Each of two gripper fingers is swung by a small air cylinder. This part joins the cylinder's rod to the finger's lever. With two per machine, 120 are needed a year.

Measured from the rod's end face, along the rod:

- The rod is 10 mm across, with an M6 thread 12 mm deep in its end.
- The lever is a plate 4.76 mm thick and 15 mm wide. It has a slot for a 5 x 12 mm cross pin, centred 14 mm from the face.
- The lever swings about 12° in all, up to 10° from square, while the rod moves 10 mm.
- The part slides through a 14 mm hole in a steel plate without touching it.
- Force: up to 250 N, push or pull.
- The pin must not work loose. The setting is indoors and dusty.

The 14 mm hole limits the diameter, so the body is 12 mm round with 1 mm of air about it. That makes it a turned part, with one slot milled and one hole reamed.

An M6 stud 10 mm long screws into the rod until the shoulder seats. The undercut behind the thread is 4.4 mm, the weakest section: 250 N over 15 mm² is 16 MPa. A lever 10° from square also pushes the pin sideways, with 44 N, or 98 N with a friction of 0.2. At 16 mm from the pin, the undercut (section modulus 8.4 mm³) would then bend at 187 MPa if the shoulder took none of it. That makes 203 MPa in all, under the 235 MPa at which S235 yields. The shoulder must be screwed up tight, and then takes most of the bending. Plain S235, zinc-plated, will do.

The slot is 5.6 mm wide, 0.4 mm more than the lever on each side, and leaves cheeks 3.2 mm thick. It is 16 mm deep in a body of 20 mm. Its floor lies 2.5 mm below the lever's edge, so the lever can swing without touching.

The pin hole is reamed to 4.97 mm. The 5 mm pin is pressed in and needs no clip.

The model, in build123d:

```python
"""Finger clevis. The rod's end face is at z = 24; the stud lies below it and the slotted body above."""

import math
from build123d import *

UNDERSIZE = 0.03  # of a reamer, for a dowel that must stay tight
BREAK = -0.5  # lead-in chamfer
HEAD_BACK = 16
FINGER_CYLINDER = (20, 10, 35.5, 47, 22, 5, 10, 6, 6, 5)
PUSH_Y = 38
CLEVIS_D = 12
PUSH_RESERVE, CLEVIS_SLOT = 2, (5.6, 16)
CLEVIS_FROM = HEAD_BACK + FINGER_CYLINDER[7] + PUSH_RESERVE
WAYS = {"+X": ((1, 0, 0), (0, 1, 0)), "-X": ((-1, 0, 0), (0, -1, 0)), "+Y": ((0, 1, 0), (-1, 0, 0)), "-Y": ((0, -1, 0), (1, 0, 0)), "+Z": ((0, 0, 1), (1, 0, 0)), "-Z": ((0, 0, -1), (1, 0, 0))}
UNDER_TOP = (Align.CENTER, Align.CENTER, Align.MAX)
CUT = Mode.SUBTRACT


def at(x=0, y=0, z=0, way="+Z", turn=0):
    """A place whose z points the given way; if that is level, its y is up."""
    return Plane((x, y, z), x_dir=WAYS[way][1], z_dir=WAYS[way][0]).location * Rot(0, 0, turn)


def outline(corners):
    """A face through the corners, each rounded or chamfered by its third number."""
    points, edges, ends = [Vector(*c[:2]) for c in corners], [], []
    for k, (corner, here) in enumerate(zip(corners, points)):
        size = corner[2] if len(corner) > 2 else 0
        back, on = (points[k - 1] - here).normalized(), (points[(k + 1) % len(points)] - here).normalized()
        half = math.radians(back.get_angle(on)) / 2
        reach = size / math.tan(half) if size > 0 else -size
        ends.append((here + back * reach, here + on * reach))
        if size > 0:
            edges.append(Edge.make_three_point_arc(ends[k][0], here + (back + on).normalized() * (size / math.sin(half) - size), ends[k][1]))
        elif size < 0:
            edges.append(Edge.make_line(*ends[k]))
    edges += [Edge.make_line(ends[k - 1][1], ends[k][0]) for k in range(len(ends)) if (ends[k - 1][1] - ends[k][0]).length > 1e-6]
    face = Face(Wire(edges))
    return face if face.normal_at().Z > 0 else -face


def profile(rows):
    """Half the section of a turned piece, from rows of diameter and height."""
    return outline([(d / 2, *rest) for d, *rest in rows])


def groove(d, root, z, width):
    """The profile rows of a square groove from z to z + width."""
    return [(d, z), (root, z), (root, z + width), (d, z + width)]


CLEVIS_END = PUSH_Y + 6

with BuildPart() as clevis:
    with BuildSketch(Plane.XZ):
        add(profile([(0, CLEVIS_FROM - 10), (6, CLEVIS_FROM - 10, -0.8), *groove(6, 4.4, CLEVIS_FROM - 2, 2)[:3], (CLEVIS_D, CLEVIS_FROM, BREAK), (CLEVIS_D, CLEVIS_END, BREAK), (0, CLEVIS_END)]))
    revolve()
    with Locations((0, 0, CLEVIS_END)):
        Box(CLEVIS_D + 2, *CLEVIS_SLOT, align=UNDER_TOP, mode=CUT)
    with Locations(at(0, 0, PUSH_Y, "+Y")):
        Hole((5 - UNDERSIZE) / 2)

result = clevis.part
```
